A mirror door on a jewellery box must open without a knob or anything else on its front. This part is the door's free upright edge, 1,090 mm high; heights are from its middle.

- Behind its outer edge, 1.6 mm away when shut, stands the box wall, 12 mm thick.
- Fingers pull the door here with up to 15 N, a little below mid-height.
- A steel strike, 30 x 12 mm, is screwed to the rear at mid-height, 18.5 mm in from the outer edge; 3 x 12 mm screws 10.5 mm above and below.
- Strips 9 mm thick lie on the rear, held by 3 x 20 mm screws 26 mm in, at -140, 120, 219 and 451.
- The top and bottom rails are 43 x 15 mm, mitred, with two 6 x 25 mm dowels 18 and 27 mm from the outer edge.
- Mirror, backing and lining, 6 mm together, end 37 mm from the outer edge; the glass wants a 6 mm lap and 1 mm of room.

With the front kept plain, the grip has to be cut into the rear. A recess 90 mm long takes four fingers. It is 12 mm wide, as wide as the wall behind it, and 7 mm deep; with the 1.6 mm gap the fingers have 8.6 mm. The front keeps 8 mm of wood there, ample for 15 N. The recess runs from 25 to 115 mm below the middle, which leaves 10 mm to the strike above it. Its inner corners have a 6 mm radius for the router.

The strip itself is MDF, 43 x 15 mm to match the rails, mitred and painted. A rebate 7 mm wide and 10 mm deep leaves a 5 mm lip over the glass and sinks the 6 mm stack 4 mm below the rear face, out of the way of the strips.

Strike and strips share one pilot, 2 mm across and 12 mm deep, so one drill does all six holes and stays 3 mm behind the front.

CAD program (CadQuery, mm):

```python
"""Catch stile, lying rear face up: x runs down the door from its middle, so a height h is at x = -h."""

import cadquery as cq

EDGE_R = 1  # eased edges of the boards
WIDTH = 300
HEIGHT = 1090
WALL = 12
FRAME_W = 43
FRAME_T = 15
FRAME_LIP = 5
GLASS_LAP = 6
GLASS_ROOM = 1
DOWEL_D = 6
DOWEL_DEPTH = 13.5
DOWEL_AT = (18, 27)  # on each mitre, from the outer edge
GRIP_Z, GRIP_L, GRIP_W, GRIP_DEPTH, GRIP_R = -70, 90, 12, 7, 6  # finger recess behind the free edge
SCREW_PILOT = 2
FRAME_PILOT_DEPTH = 12
CATCH_Z = 0
CATCH_H = 13
STRIKE_HOLES = (-10.5, 10.5)
STRIP_L = 266
DOOR_RAIL_Z = (120, -140)
BATTEN_W, RACK_Z = 18, 335
EAR_BARS = 6
EAR_PITCH = 58
REBATE_W, REBATE_DEPTH = GLASS_LAP + GLASS_ROOM, FRAME_T - FRAME_LIP
STRIP_X = (STRIP_L - BATTEN_W) / 2  # screws of the door's hook rails and battens
BATTEN_SCREWS = (-(EAR_BARS / 2 - 1) * EAR_PITCH, (EAR_BARS / 2 - 1) * EAR_PITCH)
STRIKE_IN = WALL + CATCH_H / 2  # from the door's free edge
STRIKE_PILOTS = [(-CATCH_Z + dz, STRIKE_IN) for dz in STRIKE_HOLES]
STRIP_SCREW_Z = sorted([*DOOR_RAIL_Z, *[RACK_Z + dz for dz in BATTEN_SCREWS]])
STRIP_PILOTS = [(-z, WIDTH / 2 - STRIP_X) for z in STRIP_SCREW_Z]


def dowel_planes(length):
    """The mouths of the dowel holes in a frame strip's two mitres, facing out of the wood."""
    return [
        cq.Plane(origin=(end * (length / 2 - at), at, -FRAME_T / 2), xDir=(0, 0, 1), normal=(end, 1, 0))
        for end in (-1, 1)
        for at in DOWEL_AT
    ]


def board(length, width, thickness):
    """A strip along x with eased edges, its upper face on z = 0."""
    return (
        cq.Workplane("XY")
        .rect(length, width)
        .extrude(-thickness)
        .edges("|X")
        .fillet(EDGE_R)
    )


def frame_strip(length):
    """A mitred strip, rear face up, its outer edge on y = 0."""
    mitred = (
        cq.Workplane("XY")
        .polyline([
            (-length / 2, 0),
            (length / 2, 0),
            (length / 2 - FRAME_W, FRAME_W),
            (-length / 2 + FRAME_W, FRAME_W),
        ])
        .close()
        .extrude(-FRAME_T)
    )
    # rebate for the glass
    rebate = (
        cq.Workplane("XY")
        .center(0, FRAME_W)
        .rect(length, 2 * REBATE_W)
        .extrude(-REBATE_DEPTH)
    )
    strip = board(length, FRAME_W, FRAME_T).translate((0, FRAME_W / 2, 0)).intersect(mitred).cut(rebate)
    for plane in dowel_planes(length):
        strip = strip.cut(cq.Workplane(plane).circle(DOWEL_D / 2).extrude(-DOWEL_DEPTH))
    return strip


pilots = (
    cq.Workplane("XY")
    .pushPoints(STRIP_PILOTS + STRIKE_PILOTS)
    .circle(SCREW_PILOT / 2)
    .extrude(-FRAME_PILOT_DEPTH)
)

# finger recess
grip = (
    cq.Workplane("XY")
    .center(-GRIP_Z, 0)
    .rect(GRIP_L, 2 * GRIP_W)
    .extrude(-GRIP_DEPTH)
    .edges("|Z")
    .fillet(GRIP_R)
)

result = frame_strip(HEIGHT).cut(pilots).cut(grip)
```
